This is the inner half of a swinging gearbox that carries a robot cleaner's left drive wheel. Datum: pivot axis on the motor's mounting face; x toward the axle, y up, z outward, mm.

- Motor behind z 0: 24.4 across, boss 6.45, M3 holes at y ±8.5; its pinion runs from z 2.3.
- Gears on 2 mm pins at x 14.75, 27.5, 40.25; undersides z 2.3, 5.7, 9.1; radius 10.1.
- Axle at x 53 in an 8 × 4 bush, z 2 to 6.
- Outer cover meets at z 8; screws at (34,−16.2), (68.4,3), (11,17).
- Pivot saddle: bore 28.4 through a wall 2 thick, z −0.7 to −2.7.
- Spring of 10 N hooks in at (2,29), z 6.5, pulling toward +x.
- A switch lever, tip at z 10.5, is pressed at (−1.6,32.8).
- An upper stop lies 12.8 above the axle.

Wheel load 9 N, peak torque 0.25 N m, fine dust. 60,000 a year.

The case has to be gearbox, suspension arm and motor mount at once, which suits an ABS injection moulding with 2 mm walls.

A collar 28.2 across surrounds the motor and turns in the saddle. The arm thus swings about the motor's own axis and its leads only twist. The M3 screws are countersunk 0.2 below the floor, because the pinion runs just above the floor and its teeth pass the heads with only 0.14 to spare sideways.

Gear pins stand in blind 2.03 holes, in bosses that also set each gear's height. The bush is pressed into a seat 0.04 under its size. At z 8 a lip 1 mm high laps into the cover and keeps dust out.

The spring pulls on a horn 8 wide and 3 thick. At its root, 14.5 below the hook, 10 N gives 145/32 = 4.5 MPa even without the gusset, low enough for a lasting load on ABS. A 3 mm pin on the horn reaches z 14.4 and presses the switch.

CAD program (build123d, mm):

```python
"""Left gear case."""

import math
from functools import cache
from build123d import *

def sin(angle):
    return math.sin(math.radians(angle))


def cos(angle):
    return math.cos(math.radians(angle))


def tan(angle):
    return math.tan(math.radians(angle))


def polar(radius, angle, centre=(0, 0)):
    return centre[0] + radius * cos(angle), centre[1] + radius * sin(angle)


SIDES = (1, -1)
ORIGIN = (0, 0)
WALL = 2
DRAFT, FINE_DRAFT = 1, 0.6
SMALL_CLEAR = 2.4
LAND = 2.8
PRESS = 0.08
LEAD_IN = 0.3  # chamfer at the mouth of a fit
MODULE = 0.5
WHEEL_TEETH, PINION_TEETH, MOTOR_TEETH = 39, 12, 20
STEP = 3.4
PIN_HOLE = 2.03
CENTRES = MODULE * (WHEEL_TEETH + PINION_TEETH) / 2
MOTOR_SCREWS = 17
SUNK_HEAD, SUNK_RIM, SUNK_BY = 5.5, 0.2, 0.2  # ISO 7046 M3 screws lie below the wall that the wheel's pinion runs over
WHEEL_D = 65
GEAR_X = [MODULE * (WHEEL_TEETH + MOTOR_TEETH) / 2 + k * CENTRES for k in range(4)]
ARM = GEAR_X[-1]
GEAR_Z = [WALL + 0.3 + k * STEP for k in range(4)]
PIN_FEET = (0.9, 1.5, 3.4)
PIVOT_Z = 27
ARM_RISE = math.degrees(math.asin((WHEEL_D / 2 - PIVOT_Z) / ARM))
PIVOT_Y = ARM * cos(ARM_RISE)
CASE_SPLIT = 8
CASE_NOSE_D = 29
CASE_TAIL_D = 25.6
CASE_EARS = [(34, -16.2), (68.4, 3), (11, 17)]
COLLAR_D = 28.2
COLLAR_L = 3.6
HORN_W, HORN_T, HORN_AHEAD, SPRING_Z = 8, 3, 4, 56
TRIP_AT, TRIP_D, TRIP_L = (5, 32.5), 3, 6.4  # a pin on the horn, ahead of the pivot and above it, presses the drop switch
SPRING_EYE = 2
SPRING_ENDS = (-20, PIVOT_Y + HORN_AHEAD - HORN_W / 2)  # where its hooks bear, in the eyes of housing and horn
LUG_NOSE = 2.2
BUSH_D = 8
BUSH_L = 4


def outline(points, radius=0):
    """A polygon; a third number in a point, or else radius, rounds that corner."""
    with BuildSketch() as sketch:
        with BuildLine():
            Polyline(*[p[:2] for p in points], close=True)
        make_face()
        for p in points:
            if r := p[2] if len(p) > 2 else radius:
                fillet(sketch.vertices().sort_by_distance((p[0], p[1], 0))[0], r)
    return sketch.sketch


def hull(a, da, b, db):
    """Two circles and the tangents between them."""
    way = math.degrees(math.atan2(b[1] - a[1], b[0] - a[0]))
    turn = math.degrees(math.acos((da - db) / 2 / math.dist(a, b)))
    with BuildSketch() as sketch:
        with BuildLine():
            first = ThreePointArc(polar(da / 2, way + turn, a), polar(da / 2, way + 180, a), polar(da / 2, way - turn, a))
            second = ThreePointArc(polar(db / 2, way - turn, b), polar(db / 2, way, b), polar(db / 2, way + turn, b))
            Line(first @ 1, second @ 0)
            Line(second @ 1, first @ 0)
        make_face()
    return sketch.sketch


def grown(sketch, by, kind=Kind.INTERSECTION):
    with BuildSketch() as result:
        add(sketch)
        offset(amount=by, kind=kind)
    return result.sketch


def prism(sketch, z0, z1, angle=DRAFT, on=Plane.XY):
    """The sketch set at z0 and drawn to z1. It narrows by the draft angle on the way; a negative angle widens it."""
    with BuildPart() as body:
        extrude(Pos(0, 0, z0) * sketch, z1 - z0, dir=(0, 0, 1))
        if angle:
            draft(body.faces().filter_by(lambda f: abs(f.normal_at().Z) < 0.001), Plane((0, 0, z0), z_dir=(0, 0, z1 - z0)), angle)
    return on.location * body.part


def turned(points, at=ORIGIN):
    """A half section (radius, z) revolved about an upright axis."""
    with BuildPart() as body:
        revolve(Plane.XZ * outline(points), Axis.Z)
    return Pos(*at) * body.part


def peg(at, d, z0, z1, angle=FINE_DRAFT):
    """A round boss or hole, d across at z0 and drafted toward z1."""
    axis = Plane((*at, z0), z_dir=(0, 0, z1 - z0))
    return Solid.make_cone(d / 2, d / 2 - abs(z1 - z0) * tan(angle), abs(z1 - z0), axis) if angle else Solid.make_cylinder(d / 2, abs(z1 - z0), axis)


def stud(at, d, root, tip):
    """A boss that is d across at its tip and thickens toward its root."""
    return peg(at, d, tip, root, -FINE_DRAFT)


def seat(at, d, mouth, floor):
    """A bore for a press fit: straight at its floor, drafted above that, with a lead-in."""
    way = math.copysign(1, mouth - floor)
    knee, lead_in = floor + way * LAND, mouth - way * 0.4
    flare = abs(lead_in - knee) * tan(DRAFT)
    return turned([(0, floor), (d / 2, floor), (d / 2, knee), (d / 2 + flare, lead_in), (d / 2 + flare + 0.3, mouth), (0, mouth)], at)


def bore(at, d, mouth, floor):
    """A short straight bore with a lead-in."""
    knee = mouth + math.copysign(LEAD_IN, floor - mouth)
    return turned([(0, mouth), (d / 2 + LEAD_IN, mouth), (d / 2, knee), (d / 2, floor), (0, floor)], at)


def join(*solids):
    add(list(solids))


def cut(*solids):
    add(list(solids), mode=Mode.SUBTRACT)


def case_ear(at):
    return hull(at, 5.6, (min(at[0], ARM), 0), 5.6)


def case_outline(ears=True):
    with BuildSketch() as case:
        add(hull(ORIGIN, CASE_NOSE_D, (ARM, 0), CASE_TAIL_D))
        for at in CASE_EARS * ears:
            add(case_ear(at))
    return case.sketch


def case_room(z0, z1):
    return prism(grown(case_outline(False), -WALL), z0, z1)


def horn_point(ahead, up):
    """A place on the arm, from its distances ahead of the pivot and above it."""
    return polar(math.hypot(ahead, up), math.degrees(math.atan2(up, -ahead)) - ARM_RISE)


HORN_EYE, HORN_LUG = [horn_point(SPRING_ENDS[1] - PIVOT_Y + ahead, SPRING_Z - PIVOT_Z) for ahead in (SPRING_EYE / 2, 2 - LUG_NOSE)]


def countersink(at, top):
    """For an ISO 7046 M3 screw whose head ends at top."""
    r, rim = SUNK_HEAD / 2 + 0.1, top - SUNK_RIM + 0.1
    return turned([(0, 0), (1.6, 0), (1.6, rim - r + 1.6), (r, rim), (r, WALL), (0, WALL)], at)


@cache
def make_left_gear_case():
    pins = [(x, 0) for x in GEAR_X[:3]]
    with BuildPart() as case:
        join(prism(case_outline(False), CASE_SPLIT, 0), *[prism(case_ear(at), CASE_SPLIT, CASE_SPLIT - WALL) for at in CASE_EARS])
        horn = hull(horn_point(HORN_AHEAD, 8), HORN_W, horn_point(HORN_AHEAD, TRIP_AT[1] - 0.5), HORN_W) + outline([horn_point(*at) for at in ((5, 6), (12, 6), (7, 21), (5, 21))])
        horn += hull(HORN_EYE, 4, HORN_LUG, 4)
        join(prism(horn, CASE_SPLIT, CASE_SPLIT - HORN_T, FINE_DRAFT), stud(horn_point(*TRIP_AT), TRIP_D, CASE_SPLIT, CASE_SPLIT + TRIP_L))  # horn for the spring, with its gusset and pin
        join(prism(grown(case_outline(False), -1.05), CASE_SPLIT, CASE_SPLIT + 1, 0), peg(ORIGIN, COLLAR_D, 0, -COLLAR_L))  # lap and pivot collar
        cut(case_room(CASE_SPLIT + 1, WALL), peg(ORIGIN, 24.8, 0, -COLLAR_L, -FINE_DRAFT))
        join(*[stud(at, 4.5, WALL, z - 0.1) for at, z in zip(pins, GEAR_Z)], peg((ARM, 0), BUSH_D + 3.4, WALL, WALL + BUSH_L))
        cut(*[bore(at, PIN_HOLE, z - 0.1, foot) for at, z, foot in zip(pins, GEAR_Z, PIN_FEET)], seat((ARM, 0), BUSH_D - PRESS / 2, WALL + BUSH_L, WALL))
        cut(peg(ORIGIN, 6.6, 0, WALL, 0), *[countersink((0, side * MOTOR_SCREWS / 2), WALL - SUNK_BY) for side in SIDES])  # face of a 370 motor
        cut(*[peg(at, SMALL_CLEAR, 0, CASE_SPLIT, 0) for at in CASE_EARS], peg(HORN_EYE, SPRING_EYE, 0, CASE_SPLIT, 0))
    return case.part


result = make_left_gear_case()
```
